Body of a 250 V, 32 A car charging inlet, 20,000 a year. z counts outward from the vertical panel; the keying flat is up.
- Front: IEC 62196-2 Type 2 male face at z = 8. Rain must drain.
- Panel: 82 mm hole, 41 mm notches at top, bottom and sides to radius 49; four M6 screws on a 100 mm circle, 2 N m.
- Contacts, from behind: shoulders at z = −23.5, collars 8.1 mm (pilots 4.35), 6 long, O-rings 6 × 1.5 (3 × 1). One phase: L2 and L3 take blind plugs with the same O-ring, not contacts.
- Retainer: 57.4 mm disc at z = −39, four 2.9 mm screws at radius 25.3, 200 N rearward.
- Boot: 62.6 mm bore, z = −28 to −45.
- Lock or blanking plate, top and sides: radius 42, z = −14, screws 31 apart, 4 mm foam seal squeezed to 2.7 mm, 5 mm bolt.
- Drain elbow, bottom: 13 mm spigot, z = −17.
- Cap: two 30° lugs to radius 40.25, z = 13.7 to 16.7, 150 N.
- Indicators: two 1.5 mm windows above the plug face, glued in flush at z = 11, with knock-outs behind for optional 3 mm lamps.

Live contacts, many interfaces and 20,000 a year point to one injection moulding in flame-retardant PBT-GF30. The core forms the plug face, and slides form the barrel's mounts and the cap's slots.

The flange is 120 mm by 4 mm, with flat 14 mm seats so the M6 heads do not wedge it. Contact seats average 8.3 and 4.5 mm, which squeezes the O-rings 23% and 25%. Four posts end at z = −39 to take the retainer, and ribs tie them to the rear cup. The cup is 63 mm across, 0.4 mm over the boot's bore, with a bead behind.

Slots drain each well into the channel and so to the port at the bottom. The live wells have their own, so their walls toward earth stay whole.

The cap's lugs run under a lip 3 mm high. It bridges the slots and needs a pull test. The webs between the large wells thin to 1 mm, since the standard fixes pitch and bores; the 0.3 mm lead-ins take them to 0.4 mm at the face.

The model, in CadQuery:

```python
"""Housing."""

from math import atan, atan2, cos, degrees, radians, sin, sqrt, tan
import cadquery as cq

WALL, DRAFT = 2.5, 0.6
FLANGE_D, FLANGE_T = 120, 4
BOLT_CIRCLE, BOLT_D, BOLT_SEAT_D, BOLT_SEAT_L = 100, 6.6, 14, 0.5
COLLAR_R, COLLAR_Z = 42, 19.7
BARREL_R, BARREL_FLAT, BARREL_Z = 35, 28, -28
GUSSET_R, GUSSET_L, GUSSET_LAND, GUSSET_T, BRACE_W = 40, 12, 3, 1.5, 4
SEAM_W = 0.6  # the raised line where two of the mould's slides meet
CUP_R, CUP_Z, CUP_BEAD_Z = 31.5, -50, -45  # the boot's seat
FACE_Z, TOWER_L, TOWER_FACE_D, TOWER_FOOT_D, TOWER_FLAT, TOWER_CORNER = 8, 33.5, 50.7, 51.6, 18.6, 8
DECK_D, DECK_Z, CHANNEL_D, CHANNEL_FLAT = 73, 11, 65.3, 25.4  # the channel narrows to 64.5 at its floor
CHANNEL_LEAD, TOWER_LEAD, WELL_LEAD = 1.2, 1, 0.3
WELL_L = 29
WELL_DRAFT = 0.5
PE, L1, N, L2, L3, PP, CP = (0, 0), (-16, 0), (16, 0), (-8, -13.9), (8, -13.9), (-8, 11.2), (8, 11.2)
POWER = dict(at=[PE, L1, N, L2, L3], pin=6, well=14.5, groove=2, seat=8.3, play=0.2, boss=11.8)
PILOT = dict(at=[PP, CP], pin=3, well=10, seat=4.5, play=0.15, boss=8)
PIN_COLLAR_L = 6
TOWER_DRAFT = degrees(atan((TOWER_FOOT_D - TOWER_FACE_D) / 2 / TOWER_L))
FLOOR_Z = FACE_Z - TOWER_L
STEP_Z = FACE_Z - WELL_L - WALL
CORES = {(0, 14.2): 4.2, (17.2, 11.3): 5.2, (-17.2, 11.3): 5.2, (18.5, -11): 4.2, (-18.5, -11): 4.2, (0, -21.3): 4.4}
FOOT_WALL = 2
MOUNT_ANGLES, MOUNT_R, MOUNT_Z, MOUNT_PITCH, BOSS_D, RIB_T = (0, 90, 180), 42, -14, 31, 7.4, 2
PAD_L = 19
PAD_W = 13
PAD_CORNER = 1
LOCK_SEAL_T = 4
FOAM_LEFT = 2 / 3  # of a foam seal's thickness when it is squeezed
LOCK_BOLT_D, PAD_WALL = 5, 1.6
PILOT_HOLE_D = 2.6
PILOT_HOLE_L = 11.2
GRIP_ANGLE = 35
MOUTH_R = 38.5
GAP_R = 40.5
GAP_ARC = 70
LUG_T = 3
LUG_ARC = 30
CAP_PLAY = 0.25
CAP_SEAL_T = 4
WELD_R = 37
DETENT_Y, DETENT_W, DETENT_H = 26.5, 2.4, 0.4
MOUTH_LEAD = 1
COLLAR_LEAD = 0.5
CAP_PUSH = DETENT_H + CAP_PLAY
LUG_Z = DECK_Z + CAP_SEAL_T * FOAM_LEFT
LIP_Z = LUG_Z + LUG_T
STOP_Y = (GAP_R - CAP_PLAY) * sin(radians(GRIP_ANGLE - LUG_ARC / 2))
WINDOW_X, WINDOW_Y, WINDOW_R, WINDOW_T, LEDGE = 1, 27.2, 33.8, 1.5, 0.7
LAMP_AT, LAMP_D, KNOCK_OUT_T = (7, 30.2), 3, 0.5
DRAIN_R, DRAIN_Z, DRAIN_BOSS_D, DRAIN_SEAT_D, DRAIN_MOUTH, DRAIN_FLOOR = 43, -17, 19, 15.3, -5, -8.2
SPIGOT_D = 13
SPIGOT_Z = -10
SPIGOT_PLAY = 0.2
WEEP_L, WEEP_W, WEEP_X, SIDE_WEEP = 6, 3, 4.8, (-6.1, -15.6)
RETAINER_Z = -39
POST_R, POST_D = 25.3, 6


def radial(angle, r, z):
    """A seat on the barrel: its z points outward, its y toward the flange."""
    x, y = cos(radians(angle)), sin(radians(angle))
    return cq.Workplane(cq.Plane(origin=(r * x, r * y, z), xDir=(-y, x, 0), normal=(x, y, 0)))


MOUNTS = [radial(angle, MOUNT_R, MOUNT_Z) for angle in MOUNT_ANGLES]
MOUNT_SCREWS = [(-MOUNT_PITCH / 2, 0), (MOUNT_PITCH / 2, 0)]
DRAIN, DRAIN_SCREW = radial(270, DRAIN_R, DRAIN_Z), MOUNT_SCREWS[1]
POSTS = cq.Workplane("XY").polarArray(POST_R, 45, 360, 4)


def outline(corners):
    """A face from corners (u, v), or (u, v, radius) where they are rounded."""
    points = [cq.Vector(*corner[:2]) for corner in corners]
    face = cq.Sketch().face(cq.Wire.makePolygon(points, close=True))
    for u, v, radius in (corner for corner in corners if len(corner) == 3):
        face = face.reset().vertices(cq.selectors.NearestToPointSelector((u, v))).fillet(radius)
    return face.reset()


def turned(corners, start=0, arc=360):
    """Revolves an outline in (r, z) about z."""
    solid = cq.Workplane("XZ").placeSketch(outline(corners)).revolve(arc, (0, 0, 0), (0, 1, 0))
    return solid.rotate((0, 0, 0), (0, 0, 1), start)


def peg(places, d, small_z, large_z, draft=DRAFT):
    """A drafted boss or hole at the given places, d across at its small end."""
    length = abs(large_z - small_z)
    cone = cq.Solid.makeCone(d / 2, d / 2 + lean(length, draft), length,
                             cq.Vector(0, 0, small_z), cq.Vector(0, 0, large_z - small_z))
    return places.eachpoint(lambda place: cone.moved(place), True)


def hole(places, d, mouth_z, floor_z):
    """A drafted hole at the given places, d across at its mouth."""
    return peg(places, d - 2 * lean(abs(mouth_z - floor_z)), floor_z, mouth_z)


def lead_in(places, d, flare, mouth_z, inner_z):
    """Opens the mouth of a hole d across at the given places, by flare a side."""
    cone = cq.Solid.makeCone(d / 2 + flare, d / 2 - flare, 2 * abs(inner_z - mouth_z),
                             cq.Vector(0, 0, mouth_z), cq.Vector(0, 0, inner_z - mouth_z))
    return places.eachpoint(lambda place: cone.moved(place), True)


def lean(length, draft=DRAFT):
    return length * tan(radians(draft))


def keyed(r, flat, z):
    """The round outline with one flat that keys the connector."""
    corner = TOWER_CORNER + flat - TOWER_FLAT
    y = flat - corner
    x = sqrt((r - corner) ** 2 - y ** 2)
    angle = atan2(y, x)
    end_x, end_y = r * cos(angle), r * sin(angle)
    return (
        cq.Workplane("XY", origin=(0, 0, z))
        .moveTo(-x, flat)
        .lineTo(x, flat)
        .tangentArcPoint((end_x, end_y), relative=False)
        .threePointArc((0, -r), (-end_x, end_y))
        .tangentArcPoint((-x, flat), relative=False)
        .close()
    )


def detent():
    """The ridge under the collar's lip. The seal presses the lug's notch onto it."""
    foot, crest = DETENT_W / 2, DETENT_W / 2 - 2 * DETENT_H
    return (
        cq.Workplane("YZ", origin=(0, DETENT_Y, LIP_Z))
        .polyline([(-foot, 0), (-crest, -DETENT_H), (crest, -DETENT_H), (foot, 0), (foot, 1), (-foot, 1)])
        .close()
        .extrude(FLANGE_D)
    )


def bayonet_slot():
    """The room under the collar's lip, open toward +x. Its lower end stops the cap when shut."""
    width = GAP_R * sin(radians(90 - GAP_ARC / 2)) - STOP_Y
    floor = (0, 0, LUG_Z - CAP_PUSH)
    core = cq.Workplane("XY", origin=floor).circle(WELD_R).extrude(LUG_T + CAP_PUSH)
    return (
        cq.Workplane("XY", origin=floor)
        .moveTo(0, STOP_Y)
        .rect(COLLAR_R, width, centered=False)
        .extrude(LUG_T + CAP_PUSH)
        .cut(core)
        .cut(detent())
    )


def weeps(angle):
    """The slots that a slide forms through the drain's port (270), up to the pilots' wells, or through a lock pad, to a live well."""
    start, (y, z) = BARREL_R + 1, SIDE_WEEP
    places, end = {270: ([(-WEEP_X, DRAIN_Z), (WEEP_X, DRAIN_Z)], -CP[1]), 0: ([(y, z)], N[0]), 180: ([(-y, z)], N[0])}[angle]
    return radial(angle, start, 0).pushPoints(places).slot2D(WEEP_L, WEEP_W, 90).extrude(end - start, taper=DRAFT)


def pane(grow=0):
    return (
        cq.Sketch()
        .push([(WINDOW_X - grow + WINDOW_R / 2, WINDOW_Y - grow + WINDOW_R / 2)])
        .rect(WINDOW_R, WINDOW_R)
        .reset()
        .circle(WINDOW_R + grow, mode="i")
        .reset()
        .vertices()
        .fillet(1.5 + grow)
        .reset()
    )


def lock_mount(place, height):
    """Two ribbed screw bosses, their tops at z = 0 and the barrel's crown height below, and a cored pad, lower by the squeezed seal."""
    root = MOUNT_R - CHANNEL_FLAT
    foot = place.workplane(offset=-root)
    pad = cq.Sketch().rect(PAD_L, PAD_W).vertices().fillet(PAD_CORNER).reset()
    mount = foot.placeSketch(pad).extrude(root - LOCK_SEAL_T * FOAM_LEFT, taper=DRAFT)
    r = BOSS_D / 2
    for side in (1, -1):
        outer = side * (MOUNT_PITCH / 2 + r)
        inner = outer - side * RIB_T
        boss = (
            foot.moveTo(outer, 0)
            .lineTo(outer, 1 - MOUNT_Z)
            .lineTo(inner, 1 - MOUNT_Z)
            .lineTo(inner, sqrt(r ** 2 - (r - RIB_T) ** 2))
            .threePointArc((side * MOUNT_PITCH / 2, -r), (outer, 0))
            .close()
            .extrude(root, taper=DRAFT)
        )
        mount = mount.union(boss)
    depth = height - 0.2
    web = place.workplane(offset=-depth).rect(LOCK_BOLT_D + 2 * lean(depth), PAD_W).extrude(depth, taper=DRAFT)
    core = (
        place.rect(PAD_L - 2 * PAD_WALL, PAD_W - 2 * PAD_WALL)
        .extrude(-depth, taper=DRAFT)
        .cut(peg(place, LOCK_BOLT_D + 2 * PAD_WALL, 0, -depth))
        .cut(web)
    )
    return mount.cut(core)


# Flange, collar, barrel and rear cup
housing = turned([
    (0, 0), (FLANGE_D / 2, 0), (FLANGE_D / 2 - lean(FLANGE_T), FLANGE_T, 0.4), (COLLAR_R + lean(COLLAR_Z), FLANGE_T, 0.5),
    (COLLAR_R, COLLAR_Z - COLLAR_LEAD), (COLLAR_R - COLLAR_LEAD, COLLAR_Z), (MOUTH_R + MOUTH_LEAD, COLLAR_Z),
    (MOUTH_R, COLLAR_Z - MOUTH_LEAD), (MOUTH_R - lean(COLLAR_Z - WALL), WALL, 0.5), (0, WALL)])
housing = housing.union(keyed(BARREL_R, BARREL_FLAT, BARREL_Z).extrude(-BARREL_Z))
housing = housing.union(peg(cq.Workplane("XY"), DECK_D, DECK_Z, WALL))
housing = housing.union(turned([
    (0, FLOOR_Z), (CUP_R, FLOOR_Z), (CUP_R, CUP_BEAD_Z), (CUP_R + 0.8, CUP_BEAD_Z - 1, 1), (CUP_R - 0.3, CUP_Z),
    (CUP_R - WALL + lean(BARREL_Z - CUP_Z), CUP_Z), (CUP_R - WALL, BARREL_Z, 0.5), (0, BARREL_Z)]))

# Seats for the windows
for grow, depth in ((0.1, WINDOW_T), (-LEDGE, DECK_Z - WALL)):
    seat = cq.Workplane("XY", origin=(0, 0, DECK_Z)).placeSketch(pane(grow)).extrude(-depth, taper=DRAFT)
    housing = housing.cut(seat).cut(seat.mirror("YZ"))
lamps = cq.Workplane("XY").pushPoints([(side * LAMP_AT[0], LAMP_AT[1]) for side in (1, -1)])
housing = housing.cut(hole(lamps, LAMP_D, WALL, KNOCK_OUT_T))

# Bayonet: two gaps in the lip, each leading into a slot
low = LUG_Z - CAP_PUSH
for angle in (0, 180):
    gap = turned([(WELD_R, low), (GAP_R, low), (GAP_R + 0.1, COLLAR_Z - COLLAR_LEAD), (GAP_R + COLLAR_LEAD, COLLAR_Z), (WELD_R, COLLAR_Z)],
                 angle + 90 - GAP_ARC / 2, GAP_ARC)
    housing = housing.cut(gap).cut(bayonet_slot().rotate((0, 0, 0), (0, 0, 1), angle))

# Gussets, seams, lock mounts and drain bosses
gusset = (
    cq.Workplane("XZ")
    .polyline([(BARREL_R - 2, 1), (GUSSET_R, 1), (GUSSET_R, -GUSSET_LAND), (BARREL_R - 0.5, -GUSSET_L), (BARREL_R - 2, -GUSSET_L)])
    .close()
    .extrude(GUSSET_T / 2, both=True)
)
for angle in range(45, 360, 90):
    housing = housing.union(gusset.rotate((0, 0, 0), (0, 0, 1), angle))
seams = (
    cq.Workplane("XY", origin=(0, 0, FLOOR_Z))
    .polarArray(BARREL_R, 45, 360, 4)
    .rect(SEAM_W, SEAM_W)
    .extrude(-FLOOR_Z)
)
brace = (
    cq.Workplane("YZ")
    .polyline([(BARREL_FLAT - 1, FLOOR_Z), (CUP_R - 0.2, FLOOR_Z), (BARREL_FLAT - 1, FLOOR_Z + BRACE_W)])
    .close()
    .extrude(BRACE_W / 2, both=True)
)
housing = housing.union(seams).union(brace)
for place, crown in zip(MOUNTS, (BARREL_R, BARREL_FLAT, BARREL_R)):
    housing = (
        housing.union(lock_mount(place, MOUNT_R - crown))
        .cut(peg(place, LOCK_BOLT_D, crown - MOUNT_R - 2 * WALL, 0))
        .cut(hole(place.pushPoints(MOUNT_SCREWS), PILOT_HOLE_D, 0, min(-PILOT_HOLE_L, crown + 0.5 - MOUNT_R)))
    )
root = CHANNEL_FLAT - DRAIN_R
rib_l = 1 - DRAIN_Z
ribs = (
    DRAIN.workplane(offset=root)
    .pushPoints([(0, rib_l / 2), (DRAIN_SCREW[0], rib_l / 2)])
    .rect(RIB_T, rib_l)
    .extrude(DRAIN_MOUTH - root, taper=DRAFT)
)
drain_screw = DRAIN.pushPoints([DRAIN_SCREW])
housing = (
    housing.union(ribs)
    .union(peg(DRAIN, DRAIN_BOSS_D, DRAIN_MOUTH, root))
    .cut(peg(DRAIN, DRAIN_SEAT_D, DRAIN_FLOOR, DRAIN_MOUTH))
    .cut(lead_in(DRAIN, DRAIN_SEAT_D, 0.5, DRAIN_MOUTH, DRAIN_FLOOR + POWER["groove"]))
    .cut(peg(DRAIN, SPIGOT_D + SPIGOT_PLAY, SPIGOT_Z - WALL, DRAIN_FLOOR))
    .union(peg(drain_screw, BOSS_D, 0, root))
    .cut(hole(drain_screw, PILOT_HOLE_D, 0, -PILOT_HOLE_L))
)

# Hollow under the tower, and posts for the retainer, tied to the cup
hollow = keyed(TOWER_FOOT_D / 2 - FOOT_WALL, TOWER_FLAT - FOOT_WALL, BARREL_Z).extrude(STEP_Z - BARREL_Z, taper=DRAFT)
ties = (
    cq.Workplane("XY", origin=(0, 0, RETAINER_Z))
    .polarArray(POST_R + POST_D / 2, 45, 360, 4)
    .rect(WALL, RIB_T)
    .extrude(BARREL_Z - RETAINER_Z)
)
housing = (
    housing.cut(hollow)
    .union(peg(POSTS, POST_D, RETAINER_Z, STEP_Z))
    .union(ties)
    .cut(hole(POSTS, PILOT_HOLE_D, RETAINER_Z, RETAINER_Z + PILOT_HOLE_L))
)

# Channel round the tower, which is cored from behind
tower = (
    keyed(TOWER_FOOT_D / 2, TOWER_FLAT, FLOOR_Z)
    .extrude(TOWER_L, taper=TOWER_DRAFT)
    .faces(">Z")
    .edges()
    .chamfer(TOWER_LEAD)
)
channel = (
    keyed(CHANNEL_D / 2, CHANNEL_FLAT, DECK_Z)
    .extrude(FLOOR_Z - DECK_Z, taper=DRAFT)
    .union(keyed(CHANNEL_D / 2 + CHANNEL_LEAD, CHANNEL_FLAT + CHANNEL_LEAD, DECK_Z).extrude(-2 * CHANNEL_LEAD, taper=45))
    .cut(tower)
)
housing = housing.cut(channel)
for xy, d in CORES.items():
    housing = housing.cut(hole(cq.Workplane("XY").pushPoints([xy]), d, STEP_Z, FACE_Z - WALL))

# Wells and stepped pin bores
for size in (POWER, PILOT):
    pins = cq.Workplane("XY").pushPoints(size["at"])
    housing = (
        housing.union(peg(pins, size["boss"], STEP_Z - PIN_COLLAR_L, STEP_Z))
        .cut(peg(pins, size["seat"] - lean(PIN_COLLAR_L), STEP_Z, STEP_Z - PIN_COLLAR_L))
        .cut(lead_in(pins, size["seat"], 0.5, STEP_Z - PIN_COLLAR_L, STEP_Z - PIN_COLLAR_L + 1))
        .cut(hole(pins, size["pin"] + size["play"] + lean(WALL), FACE_Z - WELL_L, STEP_Z))
        .cut(peg(pins, size["well"], FACE_Z - WELL_L, FACE_Z, WELL_DRAFT))
        .cut(lead_in(pins, size["well"] + 2 * lean(WELL_L, WELL_DRAFT), WELL_LEAD, FACE_Z, FACE_Z - 2 * WELL_LEAD))
    )
for angle in (0, 180, 270):
    housing = housing.cut(weeps(angle))

# Panel screws
bolts = cq.Workplane("XY", origin=(0, 0, FLANGE_T)).polarArray(BOLT_CIRCLE / 2, 45, 360, 4)
housing = housing.cut(peg(bolts, BOLT_D, -FLANGE_T, 0)).cut(peg(bolts, BOLT_SEAT_D, -BOLT_SEAT_L, 0))

result = housing
```
